A quadcopter's speed controller sits under a closed shell and must give its heat to the air below the deck. Heights are in mm from the deck's top face.

- Heat: about 9 W at rated current, from four motors at 25 A through 3.6 milliohms each.
- The deck is 3 thick. Its window, 18.4 wide and 38 long, is centred under the board.
- Four M3 screws come up through the deck on a 30.5 square round the same centre. They must be held firmly here, since they also carry the boards above.
- The board's underside is at 6.5. Its grommets, 6 across, stand on this part round the screws and are 2 high.
- A soft thermal pad, 36 x 23.5 and 2.3 thick, goes between part and board.
- Below, another plate lies at -10.5. Battery straps pass over it and need 2 mm.
- Make 1,500 a year.

Fins in one direction and a constant section suggest an extrusion: 6063-T6, sawn to 36 mm, tapped in a jig and anodised.

Two rails, 5.6 wide and 4.5 high, stand on the deck and take the M3 threads, with 1.3 of wall at each side. Each screw is thus fixed before the boards go on. The top face at 4.5 leaves exactly 2 to the board, for the grommets, and squeezes the 2.3 pad by 0.3.

Between the rails the base is 1.5 thick. Five fins, 1.2 thick at 4 mm pitch, hang from it. Together they are 17.2 wide, so they pass the window with 0.6 at each side. They reach down to -8: 5 mm stands in the open air below the deck, and 2.5 remains for the straps. The fins' sides give 5 x 2 x 11 x 36 = 4,000 mm². Whether that keeps the board cool on a hot day has to be tested.

CAD program (CadQuery, mm):

```python
"""Controller heat sink."""

import cadquery as cq

STACK_PITCH = 30.5
COOLER_L, COOLER_RAIL, COOLER_BASE = 36, (5.6, 4.5), 1.5  # heat sink under the speed controller; the stack's screws go through its rails
COOLER_FINS, COOLER_FIN_T, COOLER_PITCH, COOLER_DROP = 5, 1.2, 4, 8  # its fins reach through the deck into the open air, and leave the straps room

# z = 0 is the deck's top face.
(rail, top), under = COOLER_RAIL, COOLER_RAIL[1] - COOLER_BASE

base = cq.Workplane("XY", origin=(0, 0, under)).rect(STACK_PITCH + rail, COOLER_L).extrude(COOLER_BASE)
rails = cq.Workplane("XY").rarray(STACK_PITCH, 1, 2, 1).rect(rail, COOLER_L).extrude(top)
fins = (
    cq.Workplane("XY", origin=(0, 0, -COOLER_DROP))
    .rarray(COOLER_PITCH, 1, COOLER_FINS, 1)
    .rect(COOLER_FIN_T, COOLER_L)
    .extrude(COOLER_DROP + under)
)

sink = (
    base.union(rails)
    .union(fins)
    .faces(">Z")
    .workplane(origin=(0, 0, 0))
    .rarray(STACK_PITCH, STACK_PITCH, 2, 2)
    .hole(2 * 1.5)  # M3
)

result = sink
```
